In a simulator cockpit the steering motor hangs from an upright panel above the driver's legs. With heights from the deck and x from the middle, the steering axis is at 535 mm; the motor has four M8 threads on a 92 mm square and a 22 mm shaft that passes toward the driver. Two keels offer M6 threads at x = ±131, heights 220 and 245, and end at 260. A block under the cowl offers M6 threads at x = ±15, height 617, but may sit up to 3 mm higher or lower, because the cowl is a moulding. The driver's legs need a passage 300 mm wide between heights of 300 and 400 mm. The panel is lowered in through an opening 440 mm wide. Steering torque reaches 25 N m, and a driver may pull with 300 N, also downward, on the wheel, which is 180 mm from the panel. Six a year.

Legs below and motor above lead to a horseshoe: two feet on the keels and a broad bridge over the knees. It is flat, so I laser-cut it from 6.35 mm 6061-T6 plate and powder-coat it.

The steering torque puts about 25 / 0.263 = 95 N up and down on the feet, which is little. A downward pull on the wheel counts for more. At 180 mm from the panel it tilts it with 54 N m, so feet and cowl each push back with 54 / 0.372 = 145 N. At a height of 390 mm that is 21 N m on two legs 43 mm wide, or 36 MPa.

The plate is 410 mm wide, so it passes the 440 mm opening, and the passage is 330 mm wide between heights of 307 and 370 mm, with rounded corners from there to its top at 440 mm. A 40 mm hole clears the shaft. The two upper holes are upright slots with 4 mm of travel each way, so the cowl's real height does not strain the panel.

The model, in build123d:

```python
"""Dash bulkhead. A horseshoe that stands on the keels and is steadied under the cowl.

Drawn lying flat: y is the height above the deck, and z runs from the motor's side toward the driver."""

import math
from build123d import *

CLEAR = {3: 3.4, 4: 4.5, 5: 5.5, 6: 6.6, 8: 9, 10: 11, 16: 17.5}  # ISO 273 medium


def square(half):
    return [(half, half), (-half, half), (-half, -half), (half, -half)]


def pairs(*points):
    """Each point and its mirror image across x = 0."""
    return [(s * p[0], *p[1:]) for p in points for s in (-1, 1)]


def mirrored(corners):
    """A right half, upward, closed by its mirror image."""
    return [*corners, *[(-c[0], *c[1:]) for c in corners[::-1]]]


COWL_SET = 4
KEEL_X = 125
KEEL_T = 12.7
COLUMN_Z = 535
SERVO_SCREWS = square(46)
DASH_T = 6.35
DASH_HOLE = 40
DASH_FOOT_Z = 207
DASH_SCREW_Z = (220, 245)
KEEL_TOP = 260
DASH_EDGE = [(118, DASH_FOOT_Z, 3), (175, DASH_FOOT_Z, 10), (205, 240, 30), (205, 540, 30), (150, 590, 30), (70, 605, 20), (45, 634, 8)]  # its right half, narrow enough to go in through the cockpit
LEG_OPENING = [(118, KEEL_TOP + 2, 3), (165, 290, 30), (165, 440, 70)]
COWL_SCREWS = pairs((15, 617))
HIGH = (Align.CENTER, Align.CENTER, Align.MAX)


def outline(corners, plane=Plane.XY):
    """A face through corners (u, v) or (u, v, radius)."""
    face = Face(Wire.make_polygon([c[:2] for c in corners]))
    for u, v, r in (c for c in corners if len(c) > 2 and c[2]):
        face = face.fillet_2d(r, [min(face.vertices(), key=lambda p: math.hypot(p.X - u, p.Y - v))])
    return plane.location * (face if face.normal_at().Z > 0 else -face)


def slab(corners, z0, z1, mode=Mode.ADD):
    extrude(outline(corners, Plane.XY.offset(z0)), amount=z1 - z0, mode=mode)


def rounds(points, d, depth, plane=Plane.XY, mode=Mode.SUBTRACT):
    """Round holes (or bosses) at points of a plane, going depth into it."""
    with Locations(*[plane.location * Pos(*p) for p in points]):
        Cylinder(d / 2, depth, align=HIGH, mode=mode)


def top(z):
    return Plane.XY.offset(z)


DASH_SCREWS = pairs(*[(KEEL_X + KEEL_T / 2, z) for z in DASH_SCREW_Z])

with BuildPart() as dash:
    slab(mirrored(DASH_EDGE) + mirrored(LEG_OPENING)[::-1], 0, DASH_T)
    for points, d in (([(x, COLUMN_Z + z) for x, z in SERVO_SCREWS], CLEAR[8]), ([(0, COLUMN_Z)], DASH_HOLE), (DASH_SCREWS, CLEAR[6])):
        rounds(points, d, DASH_T, top(DASH_T))
    with BuildSketch():
        with Locations(*COWL_SCREWS):
            SlotCenterToCenter(2 * COWL_SET, CLEAR[6], rotation=90)
    extrude(amount=DASH_T, mode=Mode.SUBTRACT)

result = dash.part
```
